The arm carries one rotor of a folding toy drone and houses its drive. Datum: the rotor axis at the arm's underside, x outward, z up. It turns on a 5.4 mm journal at x −70, z 5.6 to 12, through 115°, anticlockwise seen from above. There a body-mounted finger, 6 N/mm stiff with its nose 6.05 mm from the hinge axis, at 210° from x while the arm is open, must click at both ends with about 35 mN·m. Two flanged bushes, 3 × 2.5 mm, guide the rotor shaft, their flanges seated at z 8.6 (facing down) and z 14 (facing up). The motor, 7 × 16 mm, lies along x at z 5 with its front at x −9.4, and its two 0.6 mm leads, plug already fitted, leave through the hinge's top. A screwed cover closes the underside. A guard with a 20.5 mm bore, widened to 22.3 mm above z 4.1 over the outer 110°, clips round the outer end; its window, 3.8 mm wide, spans z 4.1 to 6.1. Lift is 0.36 N, but crashes govern. 200,000 a year.

Lift bends the hinge by only 0.36 × 70 = 25 N·mm, so holding the gear mesh and surviving knocks decide the shape. ABS is stiff enough for both at a 0.9 mm wall. Injection moulding forms the arm as a channel open below, 12 × 13.8 mm.

Two saddles locate the motor from above. A central tower takes both bushes in one bore, so motor and rotor axes are set by the same piece. Six vents lie over the motor.

The outer end is a 20.4 mm round pod for the guard, with a lug 3.6 mm wide for its window.

At the hinge a 12 mm drum surrounds a sleeve with nominally 0.15 mm of play on the journal. A 1.2 mm web ties the sleeve to the cover's inner screw boss, and ribs tie it to the drum's wall. Two small humps lift the finger by 0.85 mm, a force of about 5 N.

The leads leave by a slot in the drum's top. A 1 mm slit opens it to the side, so they are laid in with their plug on.

The model, in CadQuery:

```python
"""Front left arm."""

import math
import cadquery as cq

ARM_WALL = 0.9
DRAFT, FINE_DRAFT, SHUT_DRAFT = 1, 0.6, 3  # room in pod and drum, lug, sleeve and screw holes; outer walls, ribs and saddles; the slit, where steel shuts on steel
PILOT = 1.1
BOSS_D = 3
SCREW_FLOOR = 1  # plastic under a screw's head
ARM_SWEEP = 30  # open arms, from the cross axis
FRONT_HINGE_AT = (-70, 0)  # along and across the left arm, from its rotor
FRONT_FOLD = 115
ARM_W, ARM_H, ARM_EDGE = 12, 13.8, 0.5
STEP_X, RAMP_X, RAMP_R = (-58, -56.2), (-60.5, -56), 2.5  # where the root steps down on top and ramps up beneath
DRUM_R, DRUM_Z = 6, (5.6, 12)
POD_R, POD_SHOULDER, POD_CROWN_R, POD_TOP = 10.2, 14.1, 8.6, 15.5
POD_SEAM = 4.2
COVER_STEP_X = -13.6
COVER_STEP_LEAN = 0.4
WELL_D, WELL_Z = 8, 14  # recess under the propeller hub
BAND_R, BAND_TOP, BAND_ANGLE, BAND_NOTCH = 11.1, 9, 52, 6.4
RIB_D, RIB_R, RIB_TOP, RIB_ANGLE = 3.2, 9.6, 12.4, 33
VENT_D, VENT_X, VENT_PITCH, VENT_Y = 2.8, -18.6, 5.2, 3.1
EAR_X = -11
EAR_Y = 6.8
EAR_BOSS_TOP = 10
LUG_REACH, LUG_W, LUG_H = 13, 3.6, 1.8  # keys the guard
ROOT_SCREW_X, ROOT_SCREW_SEAT = -50, 7.9
SADDLE_X = (-11.2, -21.2)  # the ribs that carry the motor
LEAD_SLOT, LEAD_SLIT = (1.2, 2.6), 1  # the motor leads leave the drum's top by a slot, and are laid into it through a slit
LEAD_SLOT_ANGLE = 150
WEB_T, WEB_KNEE_X, DRUM_RIBS = 1.2, -58, (65, 125, 170)  # a web and ribs tie the hinge sleeve to the arm
BRIDGE_Z, BRIDGE_T = 8.4, 1.4  # a shallow rib bridges the leads
JOURNAL_D = 5.4
JOURNAL_PLAY = 0.15
THRUST_D = 7.2
HUMP_R, HUMP_H, CLICK, CLICK_RAMP = 0.3, 2, 0.85, 50  # detent of 35 mN m: a finger of the upper shell rides over a hump on the drum
FINGER_PLAY = 0.05
MOTOR_D = 7
MOTOR_L = 16
MOTOR_X, MOTOR_Z = -9.4, 5  # its front face and axis
CROWN_HUB_Z = (4.6, 8.1)
BUSH_D, BUSH_L, BUSH_FLANGE, TOWER_D = 3, 2.5, (4, 0.5), 4.8  # flanged sintered bush 1.5 x 3 x 2.5
TOWER_Z = CROWN_HUB_Z[1] + BUSH_FLANGE[1]
BUSH_GRIP = 0.03
CLIP_HIGH = 7.5


def slope(degrees):
    return math.tan(math.radians(degrees))


def polar(r, degrees):
    return r * math.cos(math.radians(degrees)), r * math.sin(math.radians(degrees))


def plan(points, z=0, inset=0, on="XY"):
    """A wire through (x, y) or (x, y, corner radius), z above the plane, moved in by inset."""
    spots = [cq.Vector(p[0], p[1], 0) for p in points]
    hand = math.copysign(1, sum(a.cross(b).z for a, b in zip(spots, spots[1:] + spots[:1])))
    corners = []
    for k, spot in enumerate(spots):
        come, go = (spot - spots[k - 1]).normalized(), (spots[(k + 1) % len(spots)] - spot).normalized()
        turn = math.atan2(come.cross(go).z, come.dot(go))
        left = cq.Vector(0, 0, 1).cross(come + go).normalized()
        spot = spot + left * (hand * inset / math.cos(turn / 2))
        if len(points[k]) < 3 or not points[k][2]:
            corner = [spot]
        else:
            r = max(points[k][2] - inset * hand * math.copysign(1, turn), 0.2)
            run = r * math.tan(abs(turn) / 2)
            corner = [spot - come * run, spot + left * math.copysign(r / math.cos(turn / 2) - r, turn), spot + go * run]
        corners.append([(v.x, v.y) for v in corner])
    path = cq.Workplane(on).workplane(offset=z).moveTo(*corners[0][-1])
    for corner in corners[1:] + corners[:1]:
        path = path.lineTo(*corner[0])
        if len(corner) == 3:
            path = path.threePointArc(corner[1], corner[2])
    return path.wire()


def rectangle(x0, x1, y0, y1, r=0):
    return [(x0, y0, r), (x1, y0, r), (x1, y1, r), (x0, y1, r)]


def block(points, z0, z1, draft=FINE_DRAFT, inset=0, on="XY"):
    """The outline at z0, drawn out to z1 and narrowing by the draft."""
    ends = [plan(points, z0, inset, on).val(), plan(points, z1, inset + abs(z1 - z0) * slope(draft), on).val()]
    return cq.Workplane(obj=cq.Solid.makeLoft(ends, True))


def post(at, d, z0, z1, draft=FINE_DRAFT):
    """A boss or a core pin, d across at z0 and narrowing toward z1."""
    high = z1 - z0
    return cq.Workplane(obj=cq.Solid.makeCone(d / 2, d / 2 - high * slope(draft), high, cq.Vector(at[0], at[1], z0), cq.Vector(0, 0, 1)))


def turned(profile, at=(0, 0)):
    """A profile of (r, z) or (r, z, corner radius) revolved about z."""
    return plan(profile, on="XZ").revolve(360, (0, 0, 0), (0, 1, 0)).translate((at[0], at[1], 0))


def across_y(profile, half=30):
    """A profile of (x, z) drawn out along y."""
    return block(profile, -half, half, 0, on="XZ")


def at_hinge(shape, angle):
    """Turns a shape about z and sets it on the hinge."""
    return shape.rotate((0, 0, 0), (0, 0, 1), angle).translate((*FRONT_HINGE_AT, 0))


def vee(tip, way, r, base):
    """A detent's ridge on the x axis: its round crest lies at x = tip and points toward way, its flanks end at x = base."""
    apex = tip + way * r * (1 / math.cos(math.radians(CLICK_RAMP)) - 1)
    half = abs(apex - base) / slope(CLICK_RAMP)
    return [(base, -half), (apex, 0, r), (base, half)]


def arm_outline():
    """The beam and its root, which runs into the hinge drum."""
    hx, half = FRONT_HINGE_AT[0], ARM_W / 2
    return [(-5, half), (-5, -half), (RAMP_X[0] - 4, -half), (hx, 0.3 - half), (hx, half - 0.3), (RAMP_X[0] - 4, half)]


def arm_body(inset=0):
    """An arm's outer form, or with inset the room in it."""
    half, lean = ARM_W / 2 - ARM_H * slope(FINE_DRAFT), POD_SHOULDER * slope(DRAFT if inset else FINE_DRAFT)
    body = block(arm_outline(), -inset, ARM_H + 1, inset=inset).intersect(
        across_y([(-90, -3), (0, -3), (0, ARM_H - inset), (STEP_X[1] + inset / 2, ARM_H - inset), (STEP_X[0] + inset / 2, DRUM_Z[1] - inset), (-90, DRUM_Z[1] - inset)])
    )
    if not inset:
        edge = block([(half - ARM_EDGE - 1, ARM_H + 1), (half + 1, ARM_H - ARM_EDGE - 1), (half + 1, ARM_H + 1)], STEP_X[0], 0, 0, on="YZ")
        body = body.cut(edge).cut(edge.mirror("XZ"))
    return (
        body
        .union(post(FRONT_HINGE_AT, 2 * (DRUM_R - inset), DRUM_Z[0] - 1 - inset, DRUM_Z[1] - inset, DRAFT if inset else FINE_DRAFT))
        .union(turned([(0, -inset), (POD_R - inset, -inset), (POD_R - lean - inset, POD_SHOULDER - inset, 1.1 - inset), (POD_CROWN_R - 0.8 * inset, POD_SHOULDER + 0.2 - inset),
                       (POD_CROWN_R - 0.4 - 0.8 * inset, POD_TOP - inset, 0.5), (0, POD_TOP - inset)]))
    )


FINGER_R = DRUM_R + FINGER_PLAY  # from the hinge to the detent finger's nose
VENTS = [(VENT_X + k * VENT_PITCH, side * VENT_Y) for k in (-1, 0, 1) for side in (1, -1)]
EARS = [(EAR_X, side * EAR_Y) for side in (1, -1)]
LEAD_R = DRUM_R - ARM_WALL - 0.12 - LEAD_SLOT[0] / 2  # from the hinge to the motor leads
HUMP_LEAD = 8.9  # degrees from the finger, at either stop, to the hump that it has clicked over; it rests 0.15 up the flank and presses the arm to its stop


def under_arm_seam():
    """All that lies below an arm's lower edge."""
    return across_y([(-120, -30), (-120, DRUM_Z[0]), (RAMP_X[0], DRUM_Z[0], RAMP_R), (RAMP_X[1], 0), (COVER_STEP_X - COVER_STEP_LEAN, 0), (COVER_STEP_X, POD_SEAM), (50, POD_SEAM), (50, -30)], 50)


def sector(r, half_angle, z0, z1, draft=FINE_DRAFT):
    """A slice of a disc that is centred on +x."""
    return post((0, 0), 2 * r, z0, z1, draft).intersect(block([(0, 0), polar(3 * r, -half_angle), polar(3 * r, half_angle)], z0, z1, 3))


def lead_slot():
    outline = rectangle(LEAD_R - LEAD_SLOT[0] / 2, LEAD_R + LEAD_SLOT[0] / 2, -LEAD_SLOT[1] / 2, LEAD_SLOT[1] / 2, 0.5)
    return at_hinge(block(outline, DRUM_Z[1] - 1, DRUM_Z[1] + 1, 0), LEAD_SLOT_ANGLE)


def lead_slit():
    """Opens the slot through the drum's wall, so that leads with a plug on them are laid in and not threaded."""
    outline = rectangle(LEAD_R, DRUM_R + 0.3, -LEAD_SLIT / 2, LEAD_SLIT / 2)
    return at_hinge(block(outline, DRUM_Z[1] + 0.1, DRUM_Z[0] - 0.5, -SHUT_DRAFT), LEAD_SLOT_ANGLE)


def root_ribs():
    """A web runs from the hinge sleeve to the root screw's boss, and ribs from the sleeve to the drum's wall."""
    hx, low = FRONT_HINGE_AT[0], DRUM_Z[0] + 0.2
    top, roof = DRUM_Z[1] - ARM_WALL / 2, ARM_H - ARM_WALL / 2
    ribs = block(rectangle(hx, ROOT_SCREW_X, -WEB_T / 2, WEB_T / 2), low, ARM_H, -FINE_DRAFT).intersect(
        across_y([(hx - 1, low), (WEB_KNEE_X, low), (ROOT_SCREW_X - 3, ROOT_SCREW_SEAT + 1.4), (ROOT_SCREW_X + 1, ROOT_SCREW_SEAT + 1.4), (ROOT_SCREW_X + 1, roof),
                  (STEP_X[1] + 0.3, roof), (STEP_X[0] + 0.3, top), (hx - 1, top)])
    )
    for angle, foot, thick in (*((-angle, low, ARM_WALL) for angle in DRUM_RIBS), (DRUM_RIBS[0], BRIDGE_Z, BRIDGE_T)):
        rib = block(rectangle(THRUST_D / 2 - 0.4, DRUM_R + 3, -thick / 2, thick / 2), foot, top, -FINE_DRAFT)
        ribs = ribs.union(at_hinge(rib, angle))
    return ribs.intersect(arm_body(ARM_WALL / 3))


def motor_seat():
    """The arm's saddles set the depth of mesh; the cover's press the can into them."""
    return cq.Workplane("YZ", origin=(MOTOR_X - MOTOR_L - 0.1, 0, MOTOR_Z)).circle(MOTOR_D / 2).extrude(MOTOR_L + 0.2)


def make_front_left_arm():
    hinge = FRONT_HINGE_AT
    finger, fold = 180 + ARM_SWEEP, -FRONT_FOLD
    roof, inner = ARM_H - ARM_WALL / 2, ARM_W / 2 - ARM_WALL / 2 - 0.1

    band = sector(BAND_R, BAND_ANGLE, POD_SEAM - 1, BAND_TOP).cut(
        block(rectangle(0, LUG_REACH, -BAND_NOTCH / 2, BAND_NOTCH / 2), CLIP_HIGH - 0.5, BAND_TOP + 1, -DRAFT)
    )
    body = arm_body().union(band)
    for side in (1, -1):
        body = body.union(turned([(0, POD_SEAM), (RIB_D / 2, POD_SEAM), (RIB_D / 2 - 0.1, RIB_TOP, 0.6), (0, RIB_TOP)], polar(RIB_R, side * RIB_ANGLE)))
    body = body.union(block(rectangle(POD_R - 0.5, LUG_REACH, -LUG_W / 2, LUG_W / 2), POD_SEAM, POD_SEAM + LUG_H, DRAFT))
    hump = block(vee(FINGER_R + CLICK, 1, HUMP_R, DRUM_R - 0.5), DRUM_Z[0], DRUM_Z[0] + HUMP_H)
    for angle in (finger - HUMP_LEAD, finger + fold + HUMP_LEAD):
        body = body.union(at_hinge(hump, angle))
    body = body.cut(arm_body(ARM_WALL))
    for at in EARS:
        body = body.union(turned([(0, POD_SEAM), (BOSS_D / 2, POD_SEAM), (BOSS_D / 2 - 0.07, EAR_BOSS_TOP, 0.4), (0, EAR_BOSS_TOP)], at))
    body = (
        body
        .union(post(hinge, THRUST_D, DRUM_Z[0], DRUM_Z[1] - ARM_WALL / 2, -DRAFT))  # the sleeve that runs on the journal
        .cut(under_arm_seam())
        .union(root_ribs())
    )

    # The well under the hub, and the tower for the two bushes
    seat, relief = (BUSH_D - BUSH_GRIP) / 2, BUSH_D / 2 - 0.2
    body = (
        body
        .union(turned([(0, TOWER_Z), (TOWER_D / 2, TOWER_Z), (TOWER_D / 2 + 0.15, WELL_Z - ARM_WALL), (WELL_D / 2 + 0.7, WELL_Z - ARM_WALL), (WELL_D / 2 + ARM_WALL, POD_TOP - ARM_WALL / 2), (0, POD_TOP - ARM_WALL / 2)]))
        .cut(turned([(0, TOWER_Z - 0.1), (seat + 0.3, TOWER_Z - 0.1), (seat, TOWER_Z + 0.3), (seat, TOWER_Z + BUSH_L - 0.2), (relief, TOWER_Z + BUSH_L), (relief - 0.05, WELL_Z - BUSH_L), (seat, WELL_Z - BUSH_L + 0.2),
                     (seat, WELL_Z - 0.3), (seat + 0.25, WELL_Z), (WELL_D / 2 - 0.05, WELL_Z), (WELL_D / 2, POD_TOP + 0.1), (0, POD_TOP + 0.1)]))
    )

    # Saddles and end stops for the motor, and the boss for the cover's root screw
    for x in SADDLE_X:
        body = body.union(block(rectangle(x - ARM_WALL / 2, x + ARM_WALL / 2, -inner, inner), MOTOR_Z + 1, roof, -FINE_DRAFT))
    for x in (MOTOR_X + 0.55, MOTOR_X - MOTOR_L - 0.55):
        body = body.union(block(rectangle(x - ARM_WALL / 2, x + ARM_WALL / 2, -1.3, 1.3), MOTOR_Z + 2.1, roof, -FINE_DRAFT))
    body = (
        body
        .cut(motor_seat())
        .union(post((ROOT_SCREW_X, 0), BOSS_D - 0.1, ROOT_SCREW_SEAT + SCREW_FLOOR, roof, -FINE_DRAFT))
        .cut(post((ROOT_SCREW_X, 0), PILOT + 0.1, ROOT_SCREW_SEAT, ARM_H - ARM_WALL, DRAFT))
    )
    for at in EARS:
        body = body.cut(post(at, PILOT + 0.06, POD_SEAM - 0.1, EAR_BOSS_TOP - ARM_WALL, DRAFT))
    vents = cq.Workplane("XY", origin=(0, 0, ARM_H - ARM_WALL - 0.05)).pushPoints(VENTS).circle(VENT_D / 2).extrude(ARM_WALL + 1.05)
    bore = (JOURNAL_D + JOURNAL_PLAY) / 2
    return (
        body
        .cut(vents)
        .cut(turned([(0, DRUM_Z[0] - 0.1), (bore + 0.25, DRUM_Z[0] - 0.1), (bore - 0.02, DRUM_Z[0] + 0.3), (bore - 0.09, DRUM_Z[1] + 0.1), (0, DRUM_Z[1] + 0.1)], hinge))
        .cut(lead_slot())
        .cut(lead_slit())
    )


result = make_front_left_arm()
```
